Two flat bars lie across the top of a robot's 28 kg battery and hold it down. Each bar's ends need something to be screwed to, on the inside of the steel hull. That is this part: four per robot, 400 a year.

Measured from the hull's middle, the wall's inner face is at x = 256 mm. The bar is 30 mm wide and ends at x = 220. Its M8 screw, 16 mm long, goes down through 8 mm of bar at x = 205. The bar's underside should rest on your part, so that tightening the screw can't crush the battery.

The battery's carrying handles reach out to x = 160, and it is lifted straight up past your part. Allow for an upward jolt of 3 g, shared equally by the four. It is dry, but it shakes.

The job is a small bracket standing out from the wall, and a plain block does it. It is S235 flat bar, 30 x 10 mm, sawn to 65 mm, drilled and tapped. Welded to the hull's side by one end, it needs no fold or gusset.

Its length brings the tip to x = 191, 14 mm past the screw's centre and still 31 mm clear of the battery's handles. The width matches the bar that lies on it.

The M8 thread goes right through the 10 mm thickness. The screw reaches 8 mm into it, one diameter, and can't bottom.

A 3 g jolt lifts with 28 × 9.81 × 3 / 4 = 206 N on each lug. At 51 mm from the wall that is 10.5 N m, or 21 MPa at the weld on a section of 30 x 10. The thread sets the thickness, not the bending.

CAD program (OpenSCAD, mm):

```openscad
// Battery lug. The origin is the middle of its underside, 223.5 out from the hull's middle; the +x end is welded to the wall.

$fn = 96;
eps = 0.01;

HULL_X = 262;
SIDE_T = 6;
INNER_X = HULL_X - SIDE_T;
HOLD_BOLT = 205;
LUG = [65, 30, 10];
LUG_TAP_D = 8;  // tapped
LUG_TAP_X = HOLD_BOLT - INNER_X + LUG[0] / 2;

difference() {
    translate([-LUG[0] / 2, -LUG[1] / 2, 0])
        cube(LUG);
    translate([LUG_TAP_X, 0, -eps])
        cylinder(d = LUG_TAP_D, h = LUG[2] + 2 * eps);
}
```
